A spray head hangs beside a rail and squirts oil down on bolts. Its side away from the rail needs a shield against wind, stones and splashes. Datum: the nozzle's level axis and the shield's back.

- A threaded nozzle neck, 12 mm, passes through the back; its 17 mm hexagon clamps the shield against a 16 mm spacer.
- A 4 mm dowel stands 12.5 above the axis.
- A curved rubber skirt, 108.4 outside, starts 10.2 in front of the back's inner face. The shield must surround its first few millimetres. The skirt is open for 90° at the bottom.
- When the head is raised, its axis is 60 above the rail top. Another rail, up to 15 above that level, then passes beneath.
- Wet, oily and often knocked.
- 200 a year.

A shallow round shell fits over the skirt and is stiff in thin sheet, so I spin it from 0.8 mm stainless steel. A mandrel is cheap enough for 200 a year. It is 110 across, just over the skirt, and 18 deep inside, so it overlaps the rubber by nearly 8 mm. The back is slightly conical with a flat middle, where the nozzle's hexagon clamps it.

A full circle would hang 55 below the axis and stand only 5 above the rail top when raised, so it would strike a rail that is 15 high. I cut it off straight at 38 below. That is level with the ends of the skirt, which is open there anyway, so little cover is lost, and 22 mm remain above the rail top.

Now it must not turn. A 4.1 mm hole for the dowel keeps the cut edge level; the nozzle's hole is 12.2.

The model, in build123d:

```python
"""Inner dish, the shield. z is the nozzle's axis, from the back's inner face toward the rail; y is up."""

from build123d import *

GUARD_BELOW = 38  # the dish is cut off so far below the axis, level with the ends of the skirt
DISH_D = 110
DISH_T = 0.8
DISH_FLAT = 32
DISH_CROWN = 4.5
DISH_DEPTH = 18
DISH_R = 4
NOZZLE_HOLE = 12.2
DOWEL_UP = 12.5
DOWEL_HOLE = 4.1
DISH_INSIDE = [(0, 0), (DISH_FLAT / 2, 0, 20), (DISH_D / 2 - DISH_T, DISH_CROWN, DISH_R), (DISH_D / 2 - DISH_T, DISH_DEPTH)]


def outline(corners):
    """A flat face through corners (x, y) or (x, y, radius)."""
    face = Face(Wire.make_polygon([c[:2] for c in corners]))
    for x, y, r in (c for c in corners if len(c) == 3):
        face = face.fillet_2d(r, [face.vertices().sort_by_distance((x, y, 0))[0]])
    return face


def turned(corners):
    """The body of a half section (radius, z) about z."""
    with BuildPart() as part:
        with BuildSketch(Plane.XZ):
            add(outline(corners))
        revolve(axis=Axis.Z)
    return part.part


def spun(inside):
    """A shell of dish sheet on a mandrel's profile, with the nozzle's hole."""
    depth = inside[-1][1]
    with BuildPart() as part:
        add(turned([*inside, (0, depth)]))
        offset(amount=DISH_T, openings=part.faces().sort_by(Axis.Z)[-1])
        Hole(NOZZLE_HOLE / 2)
    return part.part


inside = DISH_INSIDE

with BuildPart() as guard:
    add(spun(inside))
    split(bisect_by=Plane.XZ.offset(GUARD_BELOW), keep=Keep.BOTTOM)
    with Locations((0, DOWEL_UP)):
        Hole(DOWEL_HOLE / 2)

result = guard.part
```
